A wheel drive needs a rear wall for its motor that also serves as the fixed friction face of its holding brake. Measure from the motor housing's end face, rearward positive.

The housing has a 70.05 mm bore and four M4 threads on a 77 mm circle; long screws reach them from behind. The rotor's rear bearing, 22 × 6 mm, lies from 0 to 6 mm. Its outer ring must slide, pushed forward by a 30 N wave washer, 17.8 to 21.6 mm across and 1.2 mm high when working.

The brake's 40 mm disc rubs at 10 mm. Its 56 mm body hangs on three M3 screws on a 48 mm circle and holds 1 N m. Motor leads up to 3.5 mm thick pass outside that body. A cover with an 84 mm bore starts at 7 mm.

The assembled drive is pushed through an 88 mm bore. Dry, dusty surroundings; 300 a year.

The brake lining decides the material: it would wear an aluminium face, so this is C45 steel. The part is turned, with spigot and bearing seat cut in one chucking to keep the rotor central. The holes are drilled afterwards.

A 70 mm spigot enters the housing by 2 mm. The rim is 87.7 mm, which passes the 88 mm bore freely. At the back it steps down to 83.95 mm for 3 mm, to centre the cover.

The bearing seat is 22.02 mm, so the ring slides. It runs on to 7.2 mm behind the joint, just enough for bearing and working washer. Behind it 2.8 mm of steel remains, with a 17 mm hole that leaves the washer fully supported.

The brake screws are threaded straight into the plate. Two 7 mm holes on a 60 mm circle let the leads past the brake.

The model, in FreeCAD:

```python
"""End shield. Holds the rear bearing on its wave washer; the brake disc rubs on its back.

The motor housing's end face lies at z = -53, and rearward is -z.
"""

import math
import FreeCAD as App
import Part
from FreeCAD import Vector


def sin(degrees):
    return math.sin(math.radians(degrees))


def cos(degrees):
    return math.cos(math.radians(degrees))


def ring_of(circle, angles):
    return [(circle / 2 * cos(a), circle / 2 * sin(a)) for a in angles]


CLEAR = {3: 3.4, 4: 4.5, 5: 5.5, 6: 6.6, 8: 9}  # ISO 273 clearance holes
REAR_BEARING = (10, 22, 6)
SLIDING = 0.02
REAR_BORE = REAR_BEARING[1] + SLIDING
WAVE_WASHER = (17.8, 21.6, 0.3, 1.2)
MOTOR_D = 88
MOTOR_END = -53
CAN_D = MOTOR_D - 0.3  # end shield and brake cover pass the 88 mm bore freely
STATOR_D = 70
SHIELD_END = -63
SHIELD_STEP = -60
CAN_BORE = 84
LEAD_HOLE = 7
TIE_SCREWS = ring_of(77, range(45, 360, 90))  # M4
BRAKE_SCREWS = ring_of(48, (90, 210, 330))
LEAD_PLACES = ring_of(60, (0, 180))


def chamfered(points):
    """(diameter, z) corners of a turned outline; a third number breaks that corner at 45 degrees."""
    out = []
    for k, (d, z, *size) in enumerate(points):
        for other in (points[k - 1], points[(k + 1) % len(points)]) if size else ():
            run = math.hypot((other[0] - d) / 2, other[1] - z)
            out.append((d + (other[0] - d) * size[0] / run, z + (other[1] - z) * size[0] / run))
        out += [] if size else [(d, z)]
    return out


def half_section(points):
    corners = [Vector(d / 2, 0, z) for d, z in chamfered(points)]
    return Part.Face(Part.makePolygon(corners + corners[:1]))


def holes(z, places, d, depth):
    """Round holes that go down from height z."""
    return [Part.makeCylinder(d / 2, depth, Vector(x, y, z - depth)) for x, y in places]


REAR_BACK = MOTOR_END - REAR_BEARING[2]
SHIELD_TOP, WASHER_Z = MOTOR_END + 2, REAR_BACK - WAVE_WASHER[3]
SHIELD = [(17, SHIELD_END), (CAN_BORE - 0.05, SHIELD_END, 0.5), (CAN_BORE - 0.05, SHIELD_STEP), (CAN_D, SHIELD_STEP, 0.3), (CAN_D, MOTOR_END), (STATOR_D, MOTOR_END),
          (STATOR_D, SHIELD_TOP, 0.5), (REAR_BORE, SHIELD_TOP, 0.5), (REAR_BORE, WASHER_Z), (17, WASHER_Z)]

shield = half_section(SHIELD).revolve(Vector(0, 0, 0), Vector(0, 0, 1), 360)
thick = SHIELD_TOP - SHIELD_END
shield = shield.cut(holes(SHIELD_TOP, TIE_SCREWS, CLEAR[4], thick)
                    + holes(SHIELD_TOP, LEAD_PLACES, LEAD_HOLE, thick)
                    + holes(SHIELD_TOP, BRAKE_SCREWS, 3, thick))

result = shield
Part.show(result)
```
